One reducer drives both wheels of a cart's axle through this shaft. Datum: the cart's middle.

The reducer's hollow output shaft, 70 mm bore and 230 mm long, sits centred at -155 with a 20 x 12 x 180 key. Along the shaft it is held between the hub of the coupling at -375 and a lock collar of 70 mm bore, which a set screw fixes from -40 to -20. At each end goes a coupling with its flange face at ±375, a hub reaching 105 mm inward, a bore of 70 S7 and a 20 x 12 x 90 key centred at ±322. The couplings are shrunk on. The wheel shafts' ends lie at ±391.

Peak torque is 3.1 kN m for a few seconds, and all of it may go to one side when the other wheel slips. At that peak the reducer's torque arm and weight together push across the shaft with 12 kN at -45. With its couplings it is carried at -646 and +415. The reducer must slide on from one end. 40 a year.

Everything that sits on this shaft has a 70 mm bore, so it can be a plain bar without a single shoulder. C45 is sold ground to h6, which suits both the hollow shaft and the shrunk couplings. That spares us turning and grinding, and the saw gives it its form.

Torsion at the peak is 3.1e6 x 16 / (π x 70³) = 46 MPa. The 12 kN bends it by at most 12 x 601 x 460 / 1,061 = 3,130 N m, or 93 MPa. Together that is 122 MPa, against some 300 at yield for C45.

The length is 748 mm, so each end stays 1 mm behind its coupling's face and 17 mm from the wheel shaft.

Three key seats, 20 mm wide and 7.5 mm deep, are milled at -322, -155 and +322. They lie in one line, so the bar is not turned between cuts.

CAD program (FreeCAD, mm):

```python
"""Cross shaft."""

import FreeCAD as App
import Part
from FreeCAD import Vector

drive_d = 70
drive_seat_d = 69.99
coupling_key = (20, 12, 90, 7.5, 4.9)
reducer_key = (20, 12, 180, 7.5, 4.9)
coupling_x = 375
coupling_length = 105
coupling_key_z = 53
cross_shaft_length = 2 * coupling_x - 2
hollow_length = 230
reducer_x = coupling_length - coupling_x + hollow_length / 2


def key_seat(key, shaft_d, z):
    """The room of a key in a shaft along z, on its +x side."""
    width, height, length, depth, _ = key
    x = shaft_d / 2 - depth
    r = width / 2
    low = z - length / 2 + r
    high = z + length / 2 - r
    seat = Part.Wire([
        Part.LineSegment(Vector(x, r, low), Vector(x, r, high)).toShape(),
        Part.Arc(Vector(x, r, high), Vector(x, 0, high + r), Vector(x, -r, high)).toShape(),
        Part.LineSegment(Vector(x, -r, high), Vector(x, -r, low)).toShape(),
        Part.Arc(Vector(x, -r, low), Vector(x, 0, low - r), Vector(x, r, low)).toShape(),
    ])
    return Part.Face(seat).extrude(Vector(height, 0, 0))


cross_shaft_keys = [(coupling_key, coupling_key_z - coupling_x), (reducer_key, reducer_x), (coupling_key, coupling_x - coupling_key_z)]

shaft = Part.makeCylinder(drive_seat_d / 2, cross_shaft_length, Vector(0, 0, -cross_shaft_length / 2))
for key, z in cross_shaft_keys:
    shaft = shaft.cut(key_seat(key, drive_d, z))

result = shaft
Part.show(result)
```
